When a pneumatic stapler fires without a staple, its 29.8 mm piston arrives with up to 12 J, and this part must stop it before metal meets metal. Heights are from the steel floor on which it rests: a 28 mm bore surrounds it up to 9.5 mm, where a 30 mm sleeve begins with return-air ports up to 13.5 mm; the piston should land at 14.5 mm and strikes the shoulder at 9.5 mm. A boss 12 mm in diameter hangs 8.5 mm below the piston, a loose seal plate of 22 x 14 mm in the floor has to be kept down, the air, at up to 7 bar, carries oil mist, and 200 are needed a year for up to 750 shots a minute.

Only 5 mm of travel is available, so the ring has to be stiff. I choose polyurethane of 95 Shore A, which also stands oil. I expect it to give about 4 mm, 28 % of its 14.5 mm height, at a mean force of 12/0.004 = 3 kN, plus up to 0.5 kN from the air that still drives the piston: 3.5 kN in all. Its life at that strain is to be tested.

The foot is 28.3 mm across and presses into the 28 mm bore, so it needs no fastener. Above 7 mm the outside tapers to 23 mm. This keeps a gap of at least 1.8 mm in front of the ports, so return air gets under the piston.

The hole is 15 mm at the top, 1.5 mm clear of the boss all round at rest, and 16 mm at the foot. It still covers the ends of the seal plate. A blank shot closes the gap round the boss: polyurethane keeps its volume, here 5430 mm³, and at 4 mm of travel only about 5370 mm³ are left between boss and bore, and 210 mm³ in the 2 mm under the boss: 5580 mm³ in all, 3 % more than the ring needs. The ring then grips the boss and stiffens steeply, so it may give less than 4 mm, at a higher force. The life test must include blank shots, and a look at the wear where the boss rubs.

Every wall opens towards the foot, where the mould parts and the sprue feeds, so a simple tool without slides is enough.

The part in build123d (millimetres):

```python
"""Bumper. Polyurethane of 95 Shore A."""

from typing import NamedTuple
from build123d import *

CUT = Mode.SUBTRACT
HEAD_Z0 = 70
BUMPER_BORE = 28
SPIGOT = 1.5
BUMPER_D, BUMPER_HOLE, BUMPER_Z, BUMPER_TOP = BUMPER_BORE + 0.3, 15, HEAD_Z0 + SPIGOT, 86


def profile(plane, *corners):
    """A sketch through corners (u, v) or (u, v, radius)."""
    with BuildSketch(plane) as sketch:
        Polygon(*[c[:2] for c in corners], align=None)
        for c in corners:
            if len(c) > 2 and c[2]:
                fillet(sketch.vertices().sort_by_distance((*c[:2], 0))[0], c[2])
    return sketch.sketch


def rectangle(us, vs, radius=0):
    return (us[0], vs[0], radius), (us[1], vs[0], radius), (us[1], vs[1], radius), (us[0], vs[1], radius)


def panel(plane, us, vs, radius=0):
    return profile(plane, *rectangle(us, vs, radius))


class Turned(NamedTuple):
    """A turned shape: outside and inside as (diameter, z) with z rising, grooves as (root diameter, z, width)."""
    outside: list
    inside: list = []
    grooves: list = []


def add_turned(shape):
    inside = shape.inside or [(0, shape.outside[0][1]), (0, shape.outside[-1][1])]
    revolve(profile(Plane.XZ, *[(d / 2, z) for d, z in shape.outside + inside[::-1]]), Axis.Z)
    rim = max(d for d, _ in shape.outside) / 2 + 1
    for root, z, width in shape.grooves:
        revolve(panel(Plane.XZ, (root / 2, rim), (z, z + width)), Axis.Z, mode=CUT)


BUMPER_H = BUMPER_TOP - BUMPER_Z
BUMPER = Turned([(BUMPER_D, 0), (BUMPER_D - 0.4, 7), (23, BUMPER_H)], [(BUMPER_HOLE + 1, 0), (BUMPER_HOLE, BUMPER_H)])

with BuildPart() as bumper:
    add_turned(BUMPER)

result = bumper.part
```
